Needed: 100,000 swivel pins a year for the front roller of a household robot. Take the seat of the pin's head as zero and measure upward, in mm. From 0 to 7.9 the pin sits in a plastic cup with a 3.94 bore and must turn with it. From 8 to 16 it turns in a 4.2 bore in the robot's floor. Above that, a DIN 6799 clip of size 3.2, which is 0.6 thick, keeps it from dropping out. Below the seat there is little room: a roller of 26 diameter turns with its axis 14 lower and 7 to one side.

If the roller hits a threshold, the wheels push with up to 24 N, acting level and 22 below the mouth of the floor's bore. Floors are sometimes wet.

The worst bending is 24 N × 22 mm = 528 N mm. On a 4 mm pin that makes 528 / 6.3 = 84 MPa, modest for headed low-carbon steel, so C10C wire does without heat treatment. Zinc plating deals with the damp floor.

A plain pin with a head is a cold-heading job. The head is 6.4 mm across and 1.2 mm high. It takes about 3 mm of wire, 0.8 of a diameter, so one blow forms it. The head is kept that low because the roller passes close beneath its edge.

The shank is 4.0 mm throughout: a press fit in the cup's 3.94 mm bore and a running fit in the 4.2 mm one. The clip's groove is rolled to 3.2 mm, from 16.1 to 16.75 mm. That leaves 0.1 mm between the clip and the end of the floor's bore, and the weakest section lies beyond the bending. A small chamfer on the tip starts it into both bores.

CAD program (CadQuery, mm):

```python
"""Caster stem."""

import cadquery as cq

STEM_L = 17.4
STEM_PROFILE = [(0, -1.2), (3, -1.2), (3.2, -1), (3.2, 0), (2, 0), (2, STEM_L + 0.7), (1.7, STEM_L + 1), (0, STEM_L + 1)]
STEM_GROOVE = (3.2, STEM_L - 1.3, STEM_L - 0.65)  # for a DIN 6799 clip

d, z0, z1 = STEM_GROOVE
stem = cq.Workplane("XZ").polyline(STEM_PROFILE).close().revolve(360, (0, 0), (0, 1))
groove = cq.Workplane("XY", origin=(0, 0, z0)).circle(3).circle(d / 2).extrude(z1 - z0)

result = stem.cut(groove)
```
